- Closes the lower end of an air cylinder at up to 6.9 bar and stops the piston at the end of its stroke.
- Heights run from the housing's mounting face, which lies flat on a robot wrist; nothing may stand below it.
- Housing bores: 36.5 mm up to 3.3 mm, then a seal seat of 34.4 mm up to 5.1 mm, then 32.7 mm.
- Seal: O-ring 32 × 1.5, fitted in its seat first.
- Held by a spiral ring lying from 1.1 to 2.19 mm, with a 32.6 mm opening.
- The piston's 16 mm boss must stop at 4.9 mm. Around it hangs a magnet, 29 mm outside, whose underside is then at 5.4 mm. The piston's rim is at 6.9 mm.
- Air enters at the side, 6.3 mm up.
- Quantity: 400 a year.

Full pressure on the sealed area is 0.69 × π/4 × 34.4² = 641 N. Anodised 6061-T6 carries that: even if the ring bears only at the flange's outer edge, 2.1 mm out, the 1 mm flange bends with 6 × 641 × 2.1 / (π × 32.1 × 1²) = 80 MPa. The part is round throughout, so it is turned in two chuckings.

A 1 mm flange, 36.38 mm across, rests on the retaining ring. Below it a 29 mm boss stands in the ring's opening and ends 0.3 mm inside the mounting face.

The 32.1 mm spigot squeezes the O-ring from 1.5 to 1.15 mm. Its nose tapers at 20° to 31.2 mm. The seated O-ring's opening is 34.4 − 3 = 31.4 mm, so the nose enters before it starts to squeeze the rubber.

A dish of 29.8 mm, with its floor at 4.9 mm, stops the piston's boss and leaves room for the magnet. The spigot's top, at 6 mm, stays 0.9 mm below the piston's rim.

The part in CadQuery (millimetres):

```python
"""End cap. Z = 0 is the flange's underside, 2.19 above the housing's mounting face."""

from math import radians, tan
import cadquery as cq

SEAL_LEAD = 20  # slope of every cone that meets an O-ring
RECESS_D = 36.5
RING_GROOVE_Z = 1.1  # the ring's underside; full pressure on the cap shears the housing's lip below it with 5 MPa
RING_T = 1.09
CAP_BOSS_D, CAP_SUNK, CAP_EDGE = 29, 0.3, 0.2
CAP_D, CAP_FLANGE_T = RECESS_D - 0.12, 1  # the flange rests on the ring, 0.11 under the shoulder of the recess
CAP_FLANGE_Z = RING_GROOVE_Z + RING_T
CAP_SPIGOT_D, CAP_LEAD, CAP_TOP = 32.1, 0.45, 6  # its nose is narrower than the bore of the seated O-ring
CAP_DISH_D, CAP_FLOOR = 29.8, 4.9  # room for the magnet; the piston stops on its floor


def lead_length(radial):
    return radial / tan(radians(SEAL_LEAD))


def turned(profile):
    """A solid of revolution about Z from (radius, z) corners."""
    return cq.Workplane("XZ").polyline(profile).close().revolve(360, (0, 0), (0, 1))


top = CAP_TOP - CAP_FLANGE_Z
spigot, nose = CAP_SPIGOT_D / 2, CAP_SPIGOT_D / 2 - CAP_LEAD
cap = (
    cq.Workplane("XY")
    .circle(CAP_BOSS_D / 2)
    .extrude(-(CAP_FLANGE_Z - CAP_SUNK))
    .faces("<Z")
    .edges()
    .chamfer(CAP_EDGE)
    .union(turned([(0, 0), (CAP_D / 2, 0), (CAP_D / 2, CAP_FLANGE_T - CAP_EDGE), (CAP_D / 2 - CAP_EDGE, CAP_FLANGE_T), (spigot, CAP_FLANGE_T),
                   (spigot, top - lead_length(CAP_LEAD)), (nose, top), (0, top)]))
    .faces(">Z")
    .workplane(origin=(0, 0, top))
    .hole(CAP_DISH_D, CAP_TOP - CAP_FLOOR)
)

result = cap
```
